This wall closes one end of an outdoor camera head's round-nosed shell, 208 x 181 mm with a 4 mm rim and a gasket, 200 a year; a camera swings past 13 mm outside that end. From the tilt axis, rearward and up, it takes a 37 x 7 bearing with its retainer, a 35 x 4 seal, the shell's M4 threads at (-77, -99), (91, -99), (91, 24), (40, 65), (-38, 65) and (-103, 0), 4 mm dowels at (-84, 46) and (91, -76), a cable post at (42, 11), and a worm drive's M4 threads at (-24, -51.8), (4, -51.8), (32, -51.8) and (32, -35.8), which slide 0.25 to set the mesh. Two 6 mm stop pins stand 26 out, 76 degrees either side of upright; the bearing carries about 600 N, each pin 270 N and the worm 590 N.

Bearing and worm drive sit on this one piece, so their mesh doesn't depend on the joint with the shell.

The 13 mm of room allows a 12 mm plate of 6061. It is laser-cut, then milled from both sides. The depth is shared out from inside: 5.5 mm for the bearing, a rib, and the last 4 mm for the seal. The bearing so stands 1.5 mm proud, and its retainer can clamp it.

A rebate 1 mm deep takes the gasket. The plate itself meets the shell metal on metal, where the dowels set it.

The worm's screws pass 4.5 mm holes, which gives the 0.25 mm of slide. Their heads sink 0.5 mm below the outer face, clear of the camera. These four holes and the six for the shell's screws go right through inside the gasket, so all ten screws need a sealing coat under the head to keep the rain out. Pockets 8 mm deep take out weight where nothing is fastened, and leave a 4 mm skin.

The part in build123d (millimetres):

```python
"""Right cheek."""

import math
from build123d import *

WALL = 4
HEAD_BOARD = (98, 64)
BOARD_INSET = 4
STANDOFF = 8
PAN_Y = -192
TILT_Z, HEAD_X, CHEEK, TILT_RANGE = 748, 78, 12, (-30, 90)
GASKET = 1
HEAD_FRONT, HEAD_REAR, HEAD_BOTTOM, NOSE_Y, NOSE_R, BACK_R = -84, 98, -109, -38, 72, 50  # from the tilt axis
HEAD_WALL = 4
HEAD_FLOOR = 8
HEAD_PORTS = [(-77, -99), (91, -99), (91, 24), (40, 65), (-38, 65), (-103, 0)]
HEAD_DOWELS = [(-84, 46), (91, -76)]
DOWEL = (4, 12)
DOWEL_DEEP = 6.5
MODULE = 1.25
TEETH = 56
WORM_D = 17.5
WORM_HEIGHT = 22
LEAD_ANGLE = math.asin(MODULE / WORM_D)
WORM_CENTRES = (WORM_D + TEETH * MODULE / math.cos(LEAD_ANGLE)) / 2
CHEEK_X = HEAD_X - CHEEK
TILT_SEATS = {1: 7, -1: 5.5}
RETAINER_PITCH = 33
RETAINER_GAP = 0.2
POST_AT = (42, 11)
POST_L = 80
STOP_PIN, STOP_R, STOP_DEEP, OVERRUN = (6, 20), 26, 7, 3
SEAT_37 = 18.51
PITCH = {2: 0.4, 3: 0.5, 4: 0.7, 5: 0.8, 6: 1, 8: 1.25}
CLEAR = {2: 2.4, 3: 3.4, 4: 4.5, 5: 5.5, 6: 6.6, 8: 9}
CSK = {3: 6.72, 4: 8.96, 5: 11.2}
CUT = Mode.SUBTRACT


def frame(origin, z=(0, 0, 1), x=None):
    return Plane(origin, x_dir=x, z_dir=z).location


def each(outer, inner):
    return [a * b for a in outer for b in inner]


def within(place, places):
    return [place.inverse() * at for at in places]


UP = (0, 0, 1)
DOWN = (0, 0, -1)
LEFT = (1, 0, 0)
RIGHT = (-1, 0, 0)
REAR = (0, 1, 0)
HERE = Location()


def board_holes(size):
    return [Pos(i * (size[0] / 2 - BOARD_INSET), j * (size[1] / 2 - BOARD_INSET), 0) for i in (-1, 1) for j in (-1, 1)]


HEAD = Pos(0, PAN_Y, TILT_Z)
TILT = HEAD * frame((0, 0, 0), LEFT, UP)
TILT_WHEEL_X = WORM_HEIGHT - CHEEK_X
WORMS = [HEAD * frame((WORM_CENTRES, 0, HEAD_BOTTOM + HEAD_FLOOR + WORM_HEIGHT), REAR, RIGHT), HEAD * frame((TILT_WHEEL_X, 0, -WORM_CENTRES), REAR, UP)]
BLOCK_FEET = [frame((x, -WORM_HEIGHT, z), (0, -1, 0)) for x, z in ((-8, -24), (-8, 4), (-8, 32), (8, 32))]
STOP_ANGLE = (TILT_RANGE[1] - TILT_RANGE[0]) / 2 + OVERRUN + 2 * math.degrees(math.asin(STOP_PIN[0] / 2 / STOP_R))
CHEEK_PINS = [TILT * Rot(0, 0, s * STOP_ANGLE) * Pos(STOP_R, 0, -CHEEK_X) for s in (1, -1)]
TILT_BLOCK_SCREWS = [WORMS[1] * at * Pos(0, 0, CHEEK - 4.5) for at in BLOCK_FEET]
CHEEK_SCREWS = [frame((s * HEAD_X, y, z), (s, 0, 0)) for s in (1, -1) for y, z in HEAD_PORTS]
CHEEK_SEATS = [frame((s * CHEEK_X, 0, 0), (s, 0, 0)) for s in (1, -1)]
CHEEK_DOWELS = [frame((s * CHEEK_X, y, z), (s, 0, 0)) for s in (1, -1) for y, z in HEAD_DOWELS]
RETAINER_AT = frame((RETAINER_GAP - CHEEK_X, 0, 0), LEFT, UP)
RETAINER_SCREWS = [Pos(i * RETAINER_PITCH / 2, j * RETAINER_PITCH / 2, WALL) for i in (-1, 1) for j in (-1, 1)]
HEAD_BOARD_AT = HEAD * frame((CHEEK_X - STANDOFF, 51, -1), RIGHT, UP)
POST = frame((POST_L - CHEEK_X, *POST_AT), LEFT, DOWN)


def sketch(outline, plane=Plane.XY):
    """A polygon; a third number rounds that corner."""
    with BuildSketch(plane) as s:
        Polygon(*[p[:2] for p in outline], align=None)
        for x, y, r in (p for p in outline if len(p) > 2):
            fillet(s.vertices().sort_by_distance((x, y, 0))[0], r)
    return s.sketch


def box_outline(x0, x1, y0, y1, *r):
    return [(x0, y0, *r), (x1, y0, *r), (x1, y1, *r), (x0, y1, *r)]


def rod(d, z0, z1, places=(HERE,), mode=Mode.ADD):
    with Locations(*[at * Pos(0, 0, (z0 + z1) / 2) for at in places]):
        Cylinder(d / 2, abs(z1 - z0), mode=mode)


def bore(places, d, deep, start=0):
    """Holes that go in along -z of each place."""
    rod(d, -deep, -start, places, CUT)


def tap(places, m, deep, start=0, blind=False):
    bore(places, m, deep, start)
    if blind:
        bore(places, round(m - PITCH[m], 1), deep + 3 * PITCH[m], deep)


def countersink(places, m, deep):
    bore(places, CLEAR[m], deep)
    with Locations(*places):
        Cone(CLEAR[m] / 2, CSK[m] / 2, (CSK[m] - CLEAR[m]) / 2, align=(Align.CENTER, Align.CENTER, Align.MAX), mode=CUT)


def head_outline(wall=0, floor=0):
    """The head seen from the side: a round nose over a box."""
    r, front, rear, bottom = NOSE_R - wall, HEAD_FRONT + wall, HEAD_REAR - wall, HEAD_BOTTOM + floor
    chin, foot = (front, -math.sqrt(r ** 2 - (front - NOSE_Y) ** 2)), 0 if wall else 7
    with BuildSketch(Plane.YZ) as s:
        with BuildLine():
            ThreePointArc((NOSE_Y, r), (NOSE_Y - r, 0), chin)
            Polyline(chin, *dict.fromkeys([(front, bottom + foot), (front + foot, bottom), (rear - foot, bottom), (rear, bottom + foot)]), (rear, NOSE_R - BACK_R))
            RadiusArc((rear, NOSE_R - BACK_R), (HEAD_REAR - BACK_R, r), wall - BACK_R)
            Line((HEAD_REAR - BACK_R, r), (NOSE_Y, r))
        make_face()
    return s.sketch


def head_band():
    """A strip round the head's outline, as wide as its wall."""
    with BuildSketch(Plane.YZ) as s:
        add(Plane.YZ.to_local_coords(head_outline().face()))
        offset(amount=-HEAD_WALL, mode=CUT)
    return s.sketch


CHEEK_BORES = {side: [(0, 0), (SEAT_37 + 0.5, 0), (SEAT_37, 0.5), (SEAT_37, deep), (16.5, deep), (16.5, 8), (17.5, 8), (17.5, CHEEK - 0.5), (18, CHEEK), (0, CHEEK)]
               for side, deep in TILT_SEATS.items()}
CHEEK_POCKET, CHEEK_NOSE = 8, [(-40, 56, 8), (-66, 46, 8), (-94, 14, 8), (-94, -14, 8), (-72, -46, 8), (-72, -91, 8), (-40, -91, 8)]
CHEEK_POCKETS = {1: [CHEEK_NOSE, box_outline(-34, 14, 26, 58, 8), box_outline(-34, 14, -91, -26, 8), box_outline(31, 71, -91, 56, 8)],
                 -1: [CHEEK_NOSE, box_outline(-34, 71, 26, 58, 8), box_outline(-34, 83, -91, -68, 8), box_outline(50, 83, -62, 20, 8)]}
side = -1

seat = CHEEK_SEATS[side < 0]
with BuildPart() as p:
    extrude(Pos(side * CHEEK_X, 0, 0) * head_outline(), CHEEK, dir=(side, 0, 0))
    revolve(sketch(CHEEK_BORES[side], Plane(seat * Rot(90, 0, 0))), Axis.X, mode=CUT)
    extrude(Pos(side * CHEEK_X, 0, 0) * head_band(), GASKET, dir=(side, 0, 0), mode=CUT)
    for outline in CHEEK_POCKETS[side]:
        extrude(sketch(outline, Plane.YZ.offset(side * CHEEK_X)), side * CHEEK_POCKET, dir=LEFT, mode=CUT)
    rod(DOWEL[0], 0, DOWEL_DEEP, CHEEK_DOWELS, CUT)
    rod(DOWEL[0] - 0.2, 0, DOWEL_DEEP + 1, CHEEK_DOWELS, CUT)
    countersink(CHEEK_SCREWS[:6] if side > 0 else CHEEK_SCREWS[6:], 4, CHEEK)
    if side > 0:
        tap(within(HEAD, each([HEAD_BOARD_AT], board_holes(HEAD_BOARD))), 3, STANDOFF + 7, blind=True)
    else:
        bore(within(HEAD, TILT_BLOCK_SCREWS), CLEAR[4], CHEEK)
        bore(within(HEAD, TILT_BLOCK_SCREWS), 8, 0, -4.5)
        bore(within(HEAD, CHEEK_PINS), STOP_PIN[0], STOP_DEEP)
        tap(each([RETAINER_AT], RETAINER_SCREWS), 3, WALL + RETAINER_GAP + 7, blind=True)
        tap([POST], 4, POST_L + 7.5, blind=True)

result = p.part
```
